Two white lamps in the nose of a camera drone each need a clear front, 40,000 a year in all. It covers a 5 mm LED in a reflector and is held without screws or glue between the two halves of the body.

Measured from the reflector's front face, along the beam: the halves form a groove 18 mm across that leaves 1.4 mm for this part, then a lip 1.4 mm thick with an opening of 16.2 mm. The reflector's mouth is 13.4 mm across, and the LED's tip stays 1.4 mm behind the face. The lamp should stand out from the nose so that it is seen from the side. It meets sun, dust and light knocks.

It must be clear and take knocks at the very front of the aircraft, so I mould it in polycarbonate, in a UV-stabilised grade, because the plain one yellows in the sun.

A flange 17.7 mm across and 1.3 mm thick sits in the groove with 0.15 mm to spare round it and 0.1 mm along it. Closing the body traps it. The barrel is 15.8 mm across and passes the lip with 0.2 mm all round. Beyond the lip it runs into a dome whose top is 7.2 mm from the reflector, so light leaves sideways too. The wall is 1.2 mm at the top of the dome, 1.4 mm at its foot and 1.3 mm in the barrel, and the bore starts at the reflector's 13.4 mm, so no edge shades the beam.

One side of the flange is cut to a flat 8.25 mm from the axis. The gate sits there, and its stub stays clear of the groove.

The part in FreeCAD (millimetres):

```python
"""Lamp lens."""

import math
import FreeCAD as App
import Part
from FreeCAD import Vector

GATE_SINK = 0.6  # a gate's vestige lies this far under a face that seats
LAMP_LIP = 1.4
LAMP_FLANGE_R, LAMP_FLANGE = 8.85, 1.3
LAMP_FLAT = LAMP_FLANGE_R - GATE_SINK  # a flat on the flange keeps the gate clear of the body's groove
LAMP_LENS_R, LAMP_BULGE, LENS_WALL = 7.9, 6, 1.2


def dome_arc(top, r, z):
    """Arc from the axis at height top, level there, down to radius r at height z."""
    h = top - z
    radius = (r**2 + h**2) / (2 * h)
    half = math.atan2(r, radius - h) / 2
    middle = Vector(radius * math.sin(half), 0, top - radius + radius * math.cos(half))
    return Part.Arc(Vector(0, 0, top), middle, Vector(r, 0, z)).toShape()


rim, top = LAMP_FLANGE + LAMP_LIP + 0.2, LAMP_FLANGE + LAMP_LIP + LAMP_BULGE - 1.5
outline = Part.makePolygon([
    Vector(LAMP_LENS_R - LENS_WALL - 0.1, 0, rim - 0.7),
    Vector(LAMP_LENS_R - LENS_WALL, 0, 0),
    Vector(LAMP_FLANGE_R, 0, 0),
    Vector(LAMP_FLANGE_R, 0, LAMP_FLANGE),
    Vector(LAMP_LENS_R, 0, LAMP_FLANGE),
    Vector(LAMP_LENS_R - 0.05, 0, rim),
])
outer = dome_arc(top, LAMP_LENS_R - 0.05, rim)
axis_line = Part.makeLine(Vector(0, 0, top), Vector(0, 0, top - LENS_WALL))
inner = dome_arc(top - LENS_WALL, LAMP_LENS_R - LENS_WALL - 0.1, rim - 0.7)

profile = Part.Wire(outline.Edges + [outer, axis_line, inner])
lens = Part.Face(profile).revolve(Vector(0, 0, 0), Vector(0, 0, 1), 360)
lens = lens.cut(Part.makeBox(5, 4 * LAMP_FLANGE_R, top + 2, Vector(LAMP_FLAT, -2 * LAMP_FLANGE_R, -1)))

result = lens
Part.show(result)
```
